We need the starboard upper deck of an ROV: foam on top, thrusters below. x is outboard from the centreline, y aft, mm.

M5 from above, heads flush under the foam:
- ribs (267,−257), (255,−283), (253,−26), (253,2), (262,234), (250,260)
- thruster brackets x 80, y −139, −117, 113, 135
- saddles x 84/99, y −185/70
- tether yoke (73,158), (90,172)

Others:
- level thrusters: M3, 19 mm squares, sides leaning 30° inboard toward bow and stern, at (210,−249), (214,225)
- lift thrusters: 125 mm water passages at (167,−128), (167,124)
- lamp: M4, x 262/278, y −229/−205; 13 mm cable grommet (270,−186)
- foam: M4 threads (112,−194), (230,−266), (252,20), (112,180)
- handle pillars: M5 from below, (62,−5), (121,−5); the first lifts 370 N
- M3 clips: (225,−180), (248,−136), (249,−84), (195,−42), (115,−42), (204,181), (135,190)
- key access to clamp screws at x 67, y −185/70

Sea water; 20 yearly.

Lifting by the handle is the case to check. The pillar pulls 370 N between saddles 255 mm apart, which gives 370 × 180 × 75 / 255 = 19,600 N·mm. At that line the inner strip is 88 mm wide, less two 5.5 mm holes. At 6 mm thick it sees about 42 MPa, against roughly 190 MPa yield for 5052-H32.

Six millimetres also leaves depth for M5 countersinks, so the foam lies flat, and for M4 threads that take the foam's screws without nuts.

The plate is laser-cut, drilled, chamfered and anodised. Besides the two water passages it has an 84 mm square window between them. A small round ear carries the inner pillar beyond the straight inner edge. Two notches in that edge let a key down to the housing clamps. The outer edge steps out beside the lamp, to carry its foot and its cable hole.

The model, in CadQuery:

```python
"""Starboard deck. Here x is to port, so the deck lies at negative x; y is aft, and z is 0 at its underside."""

import math
import cadquery as cq

MID_Y = -12  # the deck's sloping ends are symmetric fore and aft about this
PLATE_T = 6
PLATE_CORNER_R = 5
DECK_INNER, DECK_OUTER, DECK_LEDGE = 62, 272, 284
DECK_WINDOW = ((184, 8), 84, 84)  # centre, across, along
RIB_W = 50
RIB_BOLT_IN = 19
RIB_BOLT_PITCH = 28
FRONT_GUARD = (278, -278)
REAR_GUARD = (273, 255)
GUARD_SKEW = 25
YOKE_BOLTS = ((73, 158), (90, 172))
SADDLE_YS = (-185, 70)
EAR_SCREW_XS = (84, 99)
NOSE_REACH = 190
KNEE_X = 76
SWEEP = 33.5
DUCT_X = 167
DUCT_MID_Y = -2
DUCT_PITCH = 252
DUCT_D = 125
DUCT_YS = (DUCT_MID_Y - DUCT_PITCH / 2, DUCT_MID_Y + DUCT_PITCH / 2)
NOTCH_Y = -174
FLOAT_SCREWS = ((112, -194), (230, -266), (252, 20), (112, 180))
TOP_Y, TIE_X = -5, 121
BAR_SCREW_X = 62
VECTOR_ANGLE, FRONT_THRUSTER, REAR_THRUSTER = 30, (210, -249), (214, 225)
FOOT_Y = 68
FOOT_PITCH = 19
BRACKET_BOLT_PITCH = 22
LEAD_EXIT_Z = -46
UPPER_LIGHT = (270, -310)
COLLAR_Z = -81
COLLAR_SCREW_X = 8
HEEL_SCREW_Z = -105
LIGHT_LEAD_Y, LIGHT_PASS_D = -186, 13
LEAD_D, THIN_D, CABLE_GRIP = 6, 4, 0.2  # clips and ties press so far into a cable's sheath
DECK_TURN, DECK_DESCENT_X, REAR_DESCENT = (237, -55), 81, (110, 202)  # corners of the thrusters' leads under the decks
FRONT_CLIP_AT, SIDE_CLIPS_AT, CROSS_CLIPS_AT, REAR_CLIPS_AT = 29, (74, 126), (42, 122), (32, 102)  # along each run
CLIP_SCREW_OUT = 6
EDGE = 0.4  # chamfer on the deck's cut edges
SIDES = (1, -1)


def corners(across, along):
    return [(s * across / 2, e * along / 2) for e in SIDES for s in SIDES]


def plan(place, x, y):
    """The point x, y of a place, which is given by its origin and its turn in degrees."""
    x0, y0, turn = place
    c, s = math.cos(math.radians(turn)), math.sin(math.radians(turn))
    return x0 + x * c - y * s, y0 + x * s + y * c


# Front guard, middle rib and rear guard; x points outboard.
RIBS = [(*FRONT_GUARD, -GUARD_SKEW), (DECK_OUTER, MID_Y, 0), (*REAR_GUARD, GUARD_SKEW)]
THRUSTERS = [(*FRONT_THRUSTER, -90 - VECTOR_ANGLE), (*REAR_THRUSTER, 90 + VECTOR_ANGLE)]  # x along the shaft
PILLARS = [(BAR_SCREW_X, TOP_Y), (TIE_X, TOP_Y)]
RIB_TOP_BOLTS = [plan(r, -RIB_BOLT_IN, e * RIB_BOLT_PITCH / 2) for r in RIBS for e in SIDES]
BRACKET_BOLTS = [(DUCT_X - FOOT_Y - RIB_BOLT_IN, y + e * BRACKET_BOLT_PITCH / 2) for y in DUCT_YS for e in SIDES]
EAR_SCREWS = [(x, y) for y in SADDLE_YS for x in EAR_SCREW_XS]
FOOT_SCREWS = [plan(t, x, y) for t in THRUSTERS for x, y in corners(FOOT_PITCH, FOOT_PITCH)]
COLLAR_SCREWS = [(UPPER_LIGHT[0] + s * COLLAR_SCREW_X, UPPER_LIGHT[1] - z) for z in (COLLAR_Z, HEEL_SCREW_Z) for s in SIDES]


def clip_screws(start, end, distances, left):
    """Screws of the clips along a run, so far left of it."""
    turn = math.degrees(math.atan2(end[1] - start[1], end[0] - start[0]))
    return [plan((*start, turn), d, left) for d in distances]


FRONT_RISE, REAR_RISE = [plan(t, LEAD_EXIT_Z, 0) for t in THRUSTERS]
DECK_DESCENT = (DECK_DESCENT_X, DECK_TURN[1])
LEAD_CLIP_OUT = (LEAD_D - CABLE_GRIP) / 2 + CLIP_SCREW_OUT
TWIN_CLIP_OUT = THIN_D / 2 + (LEAD_D + THIN_D - 2 * CABLE_GRIP) / 2 + CLIP_SCREW_OUT
DECK_CLIP_SCREWS = [
    *clip_screws(FRONT_RISE, DECK_TURN, [FRONT_CLIP_AT], LEAD_CLIP_OUT),
    *clip_screws(REAR_RISE, REAR_DESCENT, REAR_CLIPS_AT, LEAD_CLIP_OUT),
    *clip_screws(FRONT_RISE, DECK_TURN, SIDE_CLIPS_AT, -TWIN_CLIP_OUT),
    *clip_screws(DECK_TURN, DECK_DESCENT, CROSS_CLIPS_AT, -TWIN_CLIP_OUT),
]


def deck_flat():
    front, _, rear = RIBS
    edge = NOSE_REACH - 2
    horn = (224, edge + (224 - KNEE_X) * math.tan(math.radians(SWEEP)))
    outline = [
        (DECK_INNER, MID_Y - edge), (KNEE_X, MID_Y - edge), (horn[0], MID_Y - horn[1]),
        plan(front, -3, -RIB_W / 2), plan(front, -3, RIB_W / 2), (DECK_LEDGE, NOTCH_Y - 4), (DECK_OUTER, NOTCH_Y + 4),
        (DECK_OUTER, MID_Y + 214), plan(rear, -3, -RIB_W / 2), plan(rear, -3, RIB_W / 2),
        (horn[0], MID_Y + horn[1]), (KNEE_X, MID_Y + edge), (DECK_INNER, MID_Y + edge),
    ]
    boss = cq.Workplane("XY").pushPoints(PILLARS[:1]).circle(8).extrude(PLATE_T)
    window = (
        cq.Workplane("XY")
        .center(*DECK_WINDOW[0])
        .rect(*DECK_WINDOW[1:])
        .extrude(PLATE_T)
        .edges("|Z")
        .fillet(15)
    )
    return (
        cq.Workplane("XY")
        .polyline(outline)
        .close()
        .extrude(PLATE_T)
        .edges("|Z")
        .fillet(PLATE_CORNER_R)
        .union(boss)
        .cut(window)
        .pushPoints([(DUCT_X, y) for y in DUCT_YS])
        .circle(DUCT_D / 2)
        .cutThruAll()
        .pushPoints([(UPPER_LIGHT[0], LIGHT_LEAD_Y)])
        .circle(LIGHT_PASS_D / 2)
        .cutThruAll()
        .pushPoints([(DECK_INNER, y) for y in SADDLE_YS])  # a key reaches the hull clamps
        .slot2D(20, 9)
        .cutThruAll()
    )


def make_port_deck():
    return (
        deck_flat()
        .faces("|Z")
        .edges()
        .chamfer(EDGE)
        .faces(">Z")
        .workplane(origin=(0, 0, PLATE_T))
        .pushPoints([*RIB_TOP_BOLTS, *BRACKET_BOLTS, *EAR_SCREWS, *YOKE_BOLTS])
        .cskHole(5.5, 11.2, 90)
        .pushPoints(FOOT_SCREWS)
        .cskHole(3.4, 6.72, 90)
        .pushPoints(COLLAR_SCREWS)
        .hole(4.5)
        .pushPoints(FLOAT_SCREWS)  # tapped
        .hole(4)
        .pushPoints(DECK_CLIP_SCREWS)  # tapped
        .hole(3)
        .pushPoints(PILLARS)
        .hole(5.5)
    )


part = make_port_deck()

result = part.mirror("YZ")
```
